This piece joins the calf to the shank tube of a left-leg knee exoskeleton, and gives the shank its outline. Sizes in mm from the knee axis: x toward the foot, w outward from the drive's plane, angles from x toward the calf.
- Tube: 30 × 10, corners 1.3, centred at w = −15.5, x = 33 to 236; glued in.
- Two woven carbon sheets, cut on the bias, 0.25 thick and 80 wide, form the calf bearing's faces. Outer: radius 70, crown w = −23, x = 86 to 229. Inner: radius 92, crown w = −29.5, x = 62 to 238.
- A cloth band passes between outer sheet and tube.
- Metal spar: rests on it at w = −21.2. Its M4 screws, at radius 24 and −4°, −126° and −187°, need a 9.2 way; a central M3 has a 6.72 head.
- Guard: meets it at radius 56.5.
- Thigh cup: radius 55, w above −9, turns past.
- Load: 468 N at x = 154, w = −79; 338 N of it across the shank.
- Ten a year.

The calf pushes 63.5 mm beside the tube, so 338 N twists the piece with 21 N m. The two sheets resist that well if something light holds them apart. I fill the space with a lattice of 0.8 mm ribs, seven cells abreast and nine rows long, and glue the sheets on it.

Sintered PA12 makes such cells without a tool, which suits ten a year. It is built lying, with the layers along the beam, and the open cells let the powder out.

Two hollow bridges, at x = 62 to 86 and 229 to 238, carry the cuff on the tube and leave the band's way free between them. The knee's bridge takes most of the twist, so its ribs are 1.8 mm. The tube has 0.2 mm a side for glue, and a lead-in at each bridge.

The beam is a 0.8 mm shell. It rises on a ramp that clears the thigh cup's rim by more than 2 mm. Holes in the floor let the screws and their key through.

The model, in CadQuery:

```python
"""Left shank link."""

import math
import cadquery as cq

SHANK_LEN = 238
SHELL = 0.8
PRINT_GAP = 0.2
LEAD_IN = 0.5
CUP_R = 55
CUFF_SKIN = 0.25
CUFF_RAIL, CUFF_RIB, CUFF_CELL = 3.5, 0.8, 15  # the lattice's edge and ribs, and a cell's greatest length
CUFF_LAND, CUFF_SILL = 11, 2.5  # the outer skin's ends are glued on closed lands, solid for so far
CUFF_WALL, CUFF_PLATE = 1.4, 2.2  # the roofs of lands and end blocks, and the blocks' cross walls
PLATE_OUT, PLATE_IN = -10.5, -22
PLATE_HUB_R = 30
PLATE_ANGLES = (-123, 37)
PLATE_CORNER, NECK_R = 3, 10
BEAM_W = 40
BEAM_OUT, BEAM_IN = -4, -20.5
BEAM_START, BEAM_RAMP, BEAM_CORNER, BEAM_END_R = 56.5, 11, 9, 2.5  # it rises on a ramp, which lifts a finger off the cup's rim
BRIDGE_W, BRIDGE_TOP, BRIDGE_RIB = 66, -12.5, 1.8  # the knee's bridge takes most of the twist
SHANK_CUFF_START = 62
SHANK_CUFF_W = 80
SHANK_CUFF_R = 70
SHANK_CUFF_CROWN = -23
SHANK_CUFF_DEPTH, SHANK_CUFF_INNER_R, SHANK_CUFF_CELLS = 6.5, 92, 7
SHANK_CUFF_CORNER = 10
SHANK_SLOT_X = (86, 229)  # the band's way under the beam; at each end a hollow bridge is glued round the tube
SHANK_TUBE = (30, 10)
SHANK_TUBE_CORNER = 1.3
SHANK_TUBE_X = (33, SHANK_LEN - 2)
SPOKE_ANGLES = range(-4, -188, -61)  # the four places where the spar is fixed to the drive's pulley
DOWEL_ANGLE = SPOKE_ANGLES[1]  # a dowel here takes the torque, and the other three places take a screw each
SCREW_ANGLES = [a for a in SPOKE_ANGLES if a != DOWEL_ANGLE]
PULLEY_SCREW_R = 24
SUNK_HEAD = {3: (6.72, 2), 4: (8.96, 2.5)}  # ISO 10642: across, key
SUNK_WAY = 9.2  # the head of an M4 passes it

SPAR_IN = PLATE_IN + SHELL
SHANK_TUBE_W = (BEAM_IN + PLATE_OUT) / 2
CUFF_SPAN = (SHANK_CUFF_START, SHANK_LEN)
CUFF_ENDS = ((SHANK_CUFF_START, SHANK_SLOT_X[0]), (SHANK_SLOT_X[1], SHANK_LEN))
CUFF_CENTRE = SHANK_CUFF_CROWN - SHANK_CUFF_R
CUFF_INNER_CENTRE = SHANK_CUFF_CROWN - SHANK_CUFF_DEPTH - SHANK_CUFF_INNER_R
CUFF_PITCH = (SHANK_CUFF_W - 2 * CUFF_RAIL + CUFF_RIB) / SHANK_CUFF_CELLS


def polar(r, angle, centre=(0, 0)):
    return (centre[0] + r * math.cos(math.radians(angle)), centre[1] + r * math.sin(math.radians(angle)))


def across(u, w=0):
    """The section plane at x = u, with Y and w for its axes."""
    return cq.Workplane("YZ", origin=(u, 0, w))


def cuff_disc(depth, span=CUFF_SPAN):
    """Along a span, all that lies so far under the cuff's outer face."""
    return across(span[0], CUFF_CENTRE).circle(SHANK_CUFF_R - depth).extrude(span[1] - span[0])


def cuff_outline(margin=0):
    """The cuff's plan, as a block."""
    return (
        cq.Workplane("XY", origin=(sum(CUFF_SPAN) / 2, 0, SHANK_CUFF_CROWN - SHANK_CUFF_R / 2))
        .rect(CUFF_SPAN[1] - CUFF_SPAN[0], SHANK_CUFF_W - 2 * margin)
        .extrude(SHANK_CUFF_R)
        .edges("|Z")
        .fillet(SHANK_CUFF_CORNER + margin)
    )


def cells(span, roof, rib):
    """A row of cells, open toward the leg, that stay under a roof."""
    return (
        across(span[0], SHANK_CUFF_CROWN)
        .rarray(CUFF_PITCH, 1, SHANK_CUFF_CELLS, 1)
        .rect(CUFF_PITCH - rib, SHANK_CUFF_R)
        .extrude(span[1] - span[0])
        .intersect(roof)
        .intersect(cuff_outline(CUFF_RAIL))
    )


def lattice():
    """A curved sandwich along X, thickest at its crown."""
    first, last = SHANK_SLOT_X[0] + CUFF_LAND, SHANK_SLOT_X[1] - CUFF_LAND
    rows = math.ceil((last - first) / CUFF_CELL)
    step = (last - first) / rows
    inner = (
        across(CUFF_SPAN[0], CUFF_INNER_CENTRE)
        .circle(SHANK_CUFF_INNER_R + CUFF_SKIN)
        .extrude(CUFF_SPAN[1] - CUFF_SPAN[0])
    )
    holes = (
        cq.Workplane("XY", origin=((first + last) / 2, 0, SHANK_CUFF_CROWN))
        .rarray(step, CUFF_PITCH, rows, SHANK_CUFF_CELLS)
        .rect(step - CUFF_RIB, CUFF_PITCH - CUFF_RIB)
        .extrude(-SHANK_CUFF_R / 2)
    )
    core = cuff_outline().intersect(cuff_disc(CUFF_SKIN)).cut(inner).cut(holes)
    for span in ((SHANK_SLOT_X[0] + CUFF_SILL, first - CUFF_RIB / 2), (last + CUFF_RIB / 2, SHANK_SLOT_X[1] - CUFF_SILL)):
        core = core.cut(cells(span, cuff_disc(CUFF_SKIN + CUFF_WALL), CUFF_RIB))
    return core


def shank_tube_section(u, more=0):
    width, height = (size - 2 * SHANK_TUBE_CORNER for size in SHANK_TUBE)
    return across(u, SHANK_TUBE_W).rect(width, height).offset2D(SHANK_TUBE_CORNER + more)


def bridge(span):
    """The bridge's flanks, from the cuff up to the beam."""
    foot, side = BRIDGE_W / 2, (BEAM_W - SHELL) / 2
    low = CUFF_CENTRE + math.sqrt((SHANK_CUFF_R - CUFF_WALL) ** 2 - foot**2)
    return (
        across(span[0])
        .polyline([(-foot, low), (foot, low), (side, BRIDGE_TOP), (-side, BRIDGE_TOP)])
        .close()
        .extrude(span[1] - span[0])
    )


def plate_outline():
    first, last = PLATE_ANGLES
    sector = (
        cq.Workplane("XY")
        .lineTo(*polar(CUP_R, first))
        .threePointArc(polar(CUP_R, (first + last) / 2), polar(CUP_R, last))
        .close()
        .val()
    )
    length = SHANK_CUFF_START + 1
    plate = (
        cq.Sketch()
        .face(sector)
        .circle(PLATE_HUB_R)
        .push([(length / 2, 0)])
        .rect(length, BEAM_W)
        .reset()
        .clean()
    )
    necks = [polar(PLATE_HUB_R, a) for a in PLATE_ANGLES] + [(CUP_R - 4, BEAM_W / 2), (CUP_R - 4, -BEAM_W / 2)]
    corners = [polar(CUP_R, a) for a in PLATE_ANGLES]
    for points, r in ((necks, NECK_R), (corners, PLATE_CORNER)):
        for x, y in points:
            plate = plate.vertices(cq.selectors.NearestToPointSelector((x, y, 0))).fillet(r).reset()
    return plate


def neck_room():
    """The hollow where the plate runs into the beam."""
    y = BEAM_W / 2 + NECK_R
    x = math.sqrt((CUP_R + NECK_R) ** 2 - y**2)
    angle = math.degrees(math.atan2(y, x))
    tip = polar(CUP_R - SHELL, angle)
    middle = polar(NECK_R + SHELL, angle / 2 - 135, (x, y))
    end, side = SHANK_CUFF_START + 1, BEAM_W / 2 - SHELL
    return (
        cq.Workplane("XY", origin=(0, 0, SPAR_IN))
        .moveTo(tip[0], -tip[1])
        .threePointArc((middle[0], -middle[1]), (x, -side))
        .lineTo(end, -side)
        .lineTo(end, side)
        .lineTo(x, side)
        .threePointArc(middle, tip)
        .close()
        .extrude(PLATE_OUT - PLATE_IN - 2 * SHELL)
    )


def beam(inset=0):
    ramp = cq.Solid.makeCone(  # the beam passes outside the cup's rim
        BEAM_START + inset / 2,
        BEAM_START + inset / 2 + 2 * BEAM_RAMP,
        2 * (BEAM_OUT - PLATE_OUT),
        cq.Vector(0, 0, PLATE_OUT - inset),
    )
    return (
        across(BEAM_START - BEAM_RAMP, (BEAM_OUT + BEAM_IN) / 2)
        .rect(BEAM_W - 2 * inset, BEAM_OUT - BEAM_IN - 2 * inset)
        .extrude(SHANK_LEN - inset - BEAM_START + BEAM_RAMP)
        .edges("|X and >Z")
        .fillet(BEAM_CORNER - inset)
        .faces(">X")
        .edges("not <Z")
        .fillet(BEAM_END_R - inset)
        .cut(ramp)
    )


def shank_shell():
    """Plate and beam as one thin shell."""
    plate = (
        cq.Workplane("XY")
        .placeSketch(plate_outline())
        .extrude(PLATE_OUT - PLATE_IN)
        .translate((0, 0, PLATE_IN))
    )
    return beam().union(plate).cut(beam(SHELL).union(neck_room()))


def make_left_shank_link():
    """The plate's floor, the beam and the cuff; it slides onto the tube from the foot."""
    cup = cq.Workplane("XY", origin=(0, 0, SPAR_IN)).circle(BEAM_START).extrude(CUP_R)
    link = shank_shell().cut(cup).union(lattice())

    for span in CUFF_ENDS:
        sleeve = shank_tube_section(span[0], PRINT_GAP + CUFF_WALL).extrude(span[1] - span[0])
        link = link.union(bridge(span).union(sleeve).cut(cuff_disc(CUFF_SKIN + CUFF_WALL)))

    # the hollows of the blocks at the cuff's two ends
    for (first, last), rib in zip(CUFF_ENDS, (BRIDGE_RIB, CUFF_RIB)):
        sleeve = shank_tube_section(first, PRINT_GAP + CUFF_WALL).extrude(last - first)
        roof = (
            cuff_disc(CUFF_SKIN, (first, last))
            .union(bridge((first, last)))
            .faces(">X")
            .wires()
            .toPending()
            .offset2D(-CUFF_WALL)
            .extrude(first - last, combine=False)
            .cut(sleeve)
        )
        link = link.cut(cells((first + CUFF_PLATE, last - CUFF_PLATE), roof, rib))

    link = link.cut(shank_tube_section(SHANK_TUBE_X[0], PRINT_GAP).extrude(SHANK_TUBE_X[1] - SHANK_TUBE_X[0]))
    for first, _ in CUFF_ENDS:  # lead-ins for the tube
        link = link.cut(shank_tube_section(first, PRINT_GAP + LEAD_IN).extrude(LEAD_IN, taper=45))

    return (  # the ways to the screws
        link.copyWorkplane(cq.Workplane("XY", origin=(0, 0, SPAR_IN)))
        .pushPoints([(0, 0)])
        .hole(SUNK_HEAD[3][0] + 2 * PRINT_GAP, SHELL)
        .pushPoints([polar(PULLEY_SCREW_R, a) for a in SCREW_ANGLES])
        .hole(SUNK_WAY + 2 * PRINT_GAP, SHELL)
    )


result = make_left_shank_link()
```
